I need the upright that carries the robot's head. It stands for good on a 3 mm mild-steel shelf, which has 30.25 × 3.25 mm slots at x = ±70 to locate it. Heights are from the shelf's top, x from the centreline, y rearward from the middle front face.

Head screws, 4.8 mm, all at height 459: two facing straight ahead at x = -100 and 30, and two a side facing 35° outward, at x = ±161, y = 18.5 and x = ±202, y = 47. Three light boards on M3 standoffs: one in the middle at height 341, holes 72 apart vertically; one on each angled side at x = ±174.5, y = 28, height 319, holes 116 apart. A depth camera takes M3 screws at x = 88 and 118, height 430. A terminal block behind takes M4 at x = -90 and -10, height 287.

Leads must pass through. A cover block, 10 mm thick and 40 mm wide, lies on the shelf across each angled side at x = ±203. The roof is at 497. 200 a year.

All the screws lie on three flat faces, one ahead and two turned by 35°, so one folded sheet does the job. I laser cut it from 3 mm S235 and make two bends. The given points put the bends at x = ±135. The folds also stiffen a sheet that is 475 mm tall and held only at its foot. It ends 22 mm under the roof.

Two tabs locate it on the shelf. Head screws get 5.5 mm clearance holes, since moulded covers vary. The standoffs screw into tapped M3 holes. M4 is too coarse for 3 mm sheet, so the terminal block gets pressed-in nuts.

Leads pass through two large rounded openings, 120 × 44 and 56 × 64 mm, which take grommets, and a 10 mm hole below each light board. The outer half of each wing's lower edge is cut away 12 mm high, which clears the 10 mm block by 2 mm. It is powder coated after welding.

The part in CadQuery (millimetres):

```python
"""Bulkhead, in the robot's coordinates: the nose points to -y, and z is up.
The shelf's top is at z = 503, and the middle front face at y = -332."""

import math
import cadquery as cq


def sin(angle):
    return math.sin(math.radians(angle))


def cos(angle):
    return math.cos(math.radians(angle))


def tan(angle):
    return math.tan(math.radians(angle))


NOSE_Y = -410
NOSE_R = 630
CORNER_R = 212
NOSE_ANGLE = 14
CORNER_X = (NOSE_R - CORNER_R) * sin(NOSE_ANGLE)
CORNER_Y = NOSE_Y + NOSE_R - (NOSE_R - CORNER_R) * cos(NOSE_ANGLE)
LONG_BAR_Z = 822
SHORT_BAR_Z = 844
WING_ANGLE = 35  # the head's side screws face so far outward
BOSS_Z = 962
BROW_BOSSES, PILLAR_BOSSES = (-100, 30), (-24, 26)  # x; along the wing
CAMERA_X = 122
CAMERA_Z = 933
CLEAR = {3: 3.4, 4: 4.5, 5: 5.5, 6: 6.6, 8: 9, 10: 10.5}  # clearance holes
CLINCH = {4: 5.4, 5: 6.4, 6: 8.7}
SHEET = 3
TAB = 30
SHELF_WAY = (44, 120)
CORNER_WAY = (56, 64)
WAY_R = 16
SHELF_Z = 500
SHELF_TOP = SHELF_Z + SHEET
BULKHEAD_Y, BULKHEAD_X, BULKHEAD_TOP, WING, BULKHEAD_TABS = -332, 135, 978, 106, (-70, 70)
WING_REACH = (BULKHEAD_X - CORNER_X) * sin(WING_ANGLE) + (CORNER_Y - BULKHEAD_Y) * cos(WING_ANGLE)
BULKHEAD_WAYS = [(SHELF_WAY, 0, 715, 90), (CORNER_WAY, 48, 892, 0)]
BLOCK_T = 10
LONG_BOARD = 128
SHORT_BOARD = 84
LIGHT_HOLE_IN = 6
LONG_BOARD_U = -8
LEAD_D, LIGHT_PLUG = 10, (11, 9)  # the plug from the board's middle line and lower edge
CAMERA_SCREWS = (CAMERA_X - 34, CAMERA_X - 4)
BAR_BLOCK = (-50, 790)
TERMINAL_SCREWS = (-40, 40)


def front(y):
    """The plane at y, seen from the front: u is x, v is z, and it extrudes toward the nose."""
    return cq.Workplane("XZ", origin=(0, y, 0))


def radial(angle, reach, hand=1):
    """The upright plane that faces angle, reach from the upright axis at CORNER_X, CORNER_Y: u runs toward +x, v is z."""
    out = cq.Vector(hand * sin(angle), -cos(angle), 0)
    origin = cq.Vector(hand * CORNER_X, CORNER_Y, 0) + out * reach
    return cq.Workplane(cq.Plane(origin, xDir=(cos(angle), hand * sin(angle), 0), normal=out))


def drills(plane, d, spots):
    return plane.pushPoints(spots).circle(d / 2).extrude(4, both=True)


def light_holes(u, v, length):
    return [(u, v + hand * (length / 2 - LIGHT_HOLE_IN)) for hand in (1, -1)]


def light_lead(u, v, length):
    """The hole under a light board that its lead comes through."""
    return (u + LIGHT_PLUG[0], v - length / 2 - LEAD_D)


y, x = BULKHEAD_Y + SHEET / 2, BULKHEAD_X - SHEET / 2 * tan(WING_ANGLE / 2)
tip = (x + WING * cos(WING_ANGLE), y + WING * sin(WING_ANGLE))
across = (SHEET / 2 * sin(WING_ANGLE), -SHEET / 2 * cos(WING_ANGLE))
right = [
    (BULKHEAD_X, BULKHEAD_Y),
    (tip[0] + across[0], tip[1] + across[1]),
    (tip[0] - across[0], tip[1] - across[1]),
    (BULKHEAD_X - SHEET * tan(WING_ANGLE / 2), BULKHEAD_Y + SHEET),
]
left = [(-u, v) for u, v in reversed(right)]

part = (
    cq.Workplane("XY", origin=(0, 0, SHELF_TOP))
    .polyline(right + left)
    .close()
    .extrude(BULKHEAD_TOP - SHELF_TOP)
)
part = part.edges("|Z").edges(">>Y[1]").fillet(SHEET)  # inside the bends
part = part.edges("|Z").edges("<Y").fillet(2 * SHEET)  # outside the bends

# Tabs that stand 0.3 less than the sheet beyond the lower edge, and locate the plate for welding
part = part.union(front(y).pushPoints([(u, SHELF_TOP) for u in BULKHEAD_TABS]).box(TAB, 2 * SHEET - 0.6, SHEET))

for size, u, v, turn in BULKHEAD_WAYS:
    width, height = size[::-1] if turn else size
    part = part.cut(front(y).pushPoints([(u, v)]).box(width, height, 4 * SHEET).edges("|Y").fillet(WAY_R))

short_board = (0, SHORT_BAR_Z, SHORT_BOARD)
for d, spots in (
    (CLEAR[5], [(u, BOSS_Z) for u in BROW_BOSSES]),
    (3, light_holes(*short_board)),
    (CLEAR[3], [(u, CAMERA_Z) for u in CAMERA_SCREWS]),
    (CLINCH[4], [(BAR_BLOCK[0] + u, BAR_BLOCK[1]) for u in TERMINAL_SCREWS]),
    (LEAD_D, [light_lead(*short_board)]),
):
    part = part.cut(drills(front(BULKHEAD_Y), d, spots))

for hand in (1, -1):
    long_board = (hand * LONG_BOARD_U, LONG_BAR_Z, LONG_BOARD)
    for d, spots in (
        (CLEAR[5], [(hand * u, BOSS_Z) for u in PILLAR_BOSSES]),
        (3, light_holes(*long_board)),
        (LEAD_D, [light_lead(*long_board)]),
    ):
        part = part.cut(drills(radial(WING_ANGLE, WING_REACH, hand), d, spots))

    # room for the cover blocks
    wing = radial(WING_ANGLE, WING_REACH, hand)
    room = (
        wing.pushPoints([(hand * 35, SHELF_TOP)])
        .box(74, 2 * BLOCK_T + 4, 10)
        .edges(cq.selectors.ParallelDirSelector(wing.plane.zDir))
        .fillet(2)
    )
    part = part.cut(room)

result = part
```
